While a breaker truck is between its end positions, this part must lift a slide that bars closing. At either end it must drop back by its own weight. x is measured from the truck's centreline, y from its front, z from a base plane.
- It turns on a 10 mm bar along y at x 144, z 18, over a floor at z 7. Two clips on the bar, their facing sides at y 49.8 and 53.2, keep it from sliding along; the bar itself has 0.1 mm of play each way.
- A block 30 long, reaching x 22, travels along y. Its front face is at y 272 in test and y 72 in service. From x 11 to 22 it has a ledge at z 38, with ramps up from z 30 at both ends.
- The slide, x 42 to 45 and y 55 to 75, rests at z 33.3. It must rise 5 to 7 mm.
- Keep clear of a nut block reaching x 28 up to y 72, and of stud ends up to z 24 at x 42, y 246.
- Only the slide's weight loads it. 1,500 a year.

The plate has to span the stud ends and still lie under the slide, so it is a flat 3 mm sheet at z 30.3 with an ear bent down at each end. The ears sit about 220 mm apart on the pivot bar, which keeps the long plate from skewing. Mild steel, laser cut, bent and zinc plated is enough for a load of a few newtons.

Its working edge is at x 12, over the block's ledge, from y 102.3 to 271.7. That leaves 0.3 mm to the block at each end position. The front ear's 0.2 mm of play between the clips and the bar's 0.1 mm can use this up, but the plate still drops: its underside, at z 30.3, lies over the foot of the ramps at z 30. Further forward the edge steps back to x 34, clear of the block in service and of the nut block.

The ledge lifts the plate 7.7 mm at x 22, 122 mm from the pivot: 3.6 degrees, or 6.3 mm at the slide. Toes on the ears stand on the floor and set the rest position. Beyond them the ears are cut 2 mm short, since their far ends dip when the plate rises.

The part in CadQuery (millimetres):

```python
"""Lock plate. Between test and service position the sliding block lifts it, and it lifts the interlock slide."""

import cadquery as cq

SHEET = 3
RACK_STROKE = 200
TRAY_BOTTOM = 4
TRAY_FLOOR = TRAY_BOTTOM + SHEET
NUT_Y = 32
NUT_L = 40
SLIDER_L = 30
SLIDER_X = 22
SLIDER_Y = NUT_Y + NUT_L + RACK_STROKE
LOCK_PIVOT, LOCK_YS, LOCK_Z, RAMP = (144, 18), (50, SLIDER_Y - 0.3), 30.3, (11, 8, 8)  # ramp: wide, long, high
PIN_D = 10

(front, back), x = LOCK_YS, LOCK_PIVOT[0]
ear_x, bend, start = x - 50, 2 * SHEET + 1, SLIDER_Y + SLIDER_L - RACK_STROKE + 0.3
edge = SLIDER_X - RAMP[0] + 1

plate = (
    cq.Workplane("XY", origin=(0, 0, LOCK_Z))
    .polyline([
        (34, front), (ear_x - SHEET, front), (ear_x - SHEET, front + bend), (ear_x, front + bend),
        (ear_x, back - bend), (ear_x - SHEET, back - bend), (ear_x - SHEET, back),
        (edge, back), (edge, start), (34, start),
    ])
    .close()
    .extrude(SHEET)
    .edges("|Z")
    .edges(cq.selectors.NearestToPointSelector((34, start, LOCK_Z)))
    .fillet(4)
)

# the folded ears: the inside radius is one thickness
ears = (
    cq.Workplane("XY", origin=(ear_x, front, TRAY_FLOOR))
    .box(62, back - front, LOCK_Z + SHEET - TRAY_FLOOR, centered=False)
    .edges("|X and >Z")
    .fillet(2 * SHEET)
)
inside = (
    cq.Workplane("XY", origin=(ear_x, front + SHEET, TRAY_FLOOR))
    .box(62, back - front - 2 * SHEET, LOCK_Z - TRAY_FLOOR, centered=False)
    .edges("|X and >Z")
    .fillet(SHEET)
)
plate = plate.union(ears.cut(inside))

# leaves two toes to stand on
plate = plate.cut(
    cq.Workplane("XY", origin=(ear_x + 10, front, TRAY_FLOOR))
    .box(x + 12 - (ear_x + 10), back - front, 2, centered=False)
)
plate = plate.cut(
    cq.Workplane("XZ", origin=(0, back, 0))
    .moveTo(*LOCK_PIVOT)
    .circle((PIN_D + 0.2) / 2)
    .extrude(back - front)
)

result = plate
```
